Each of the four joint housings on a drone's camera gimbal is closed by a round cap, which is opened to reach what is inside. Heights are from the housing's rim.
- Housing: 51 mm outside, with an M48 x 0.5 internal thread 4.2 mm deep. A gimbal arm comes in through its wall, with its top 3.5 mm below the rim.
- Leads cross near the axis and come within 1.9 mm of the rim's level. They need at least 0.6 mm of clearance.
- The service kit has a face spanner with 3 mm pins, 46 mm apart.
- It hangs in the open, in propeller wash, and adds to the mass that the gimbal motors turn.
- 800 a year.

The housing gives a fine thread, so the cap is one turned piece of 6061-T6 with no screws of its own.

Its flange is 51 mm across, flush with the housing, and 2 mm thick. A threaded spigot reaches 3.2 mm down, 1 mm short of the thread's end and 0.3 mm short of the arm, so the flange seats first. A 1 mm relief under the flange lets the thread run out.

A dish 40 mm across and 0.8 mm deep inside saves 2.7 g. It gives the leads 2.7 mm of clearance, though the 1.9 mm under a flat cap would do.

Two notches in the rim, 3.1 mm wide and 1.2 mm deep, take the spanner's pins. They start 21.4 mm from the axis and the dish ends at 20, so the two cuts never meet in the 2 mm flange.

CAD program (CadQuery, mm):

```python
"""Joint cap."""

import cadquery as cq

LEAD_IN = 0.4
LINE_DEPTH = 0.4
CAN_D = 51
LID_T = 2
LID_SPIGOT = 3.2
LID_THREAD = 48
LID_RELIEF = 1
LID_DISH = (40, 0.8)
LID_NOTCH, LID_NOTCH_AT = (3.1, 1.2), 23  # two in its rim take a face spanner with 3 mm pins

r, (dish, depth) = LID_THREAD / 2, LID_DISH

cap = (
    cq.Workplane("XZ")
    .polyline([
        (0, depth),
        (dish / 2, depth),
        (dish / 2, 0),
        (r - 1.5, 0),
        (r - 1.5, -LID_SPIGOT),
        (r - LEAD_IN, -LID_SPIGOT),
        (r, -LID_SPIGOT + LEAD_IN),
        (r, -LID_RELIEF),
        (r - LINE_DEPTH, -LID_RELIEF),
        (r - LINE_DEPTH, 0),
        (CAN_D / 2, 0),
        (CAN_D / 2, LID_T - 1),
        (CAN_D / 2 - 1, LID_T),
        (0, LID_T),
    ])
    .close()
    .revolve(360, (0, 0), (0, 1))
)

result = (
    cap.faces(">Z")
    .workplane(origin=(0, 0, LID_T))
    .pushPoints([(CAN_D / 2, 0), (-CAN_D / 2, 0)])
    .slot2D(CAN_D - 2 * LID_NOTCH_AT + LID_NOTCH[0], LID_NOTCH[0])
    .cutBlind(-LID_NOTCH[1])
)
```
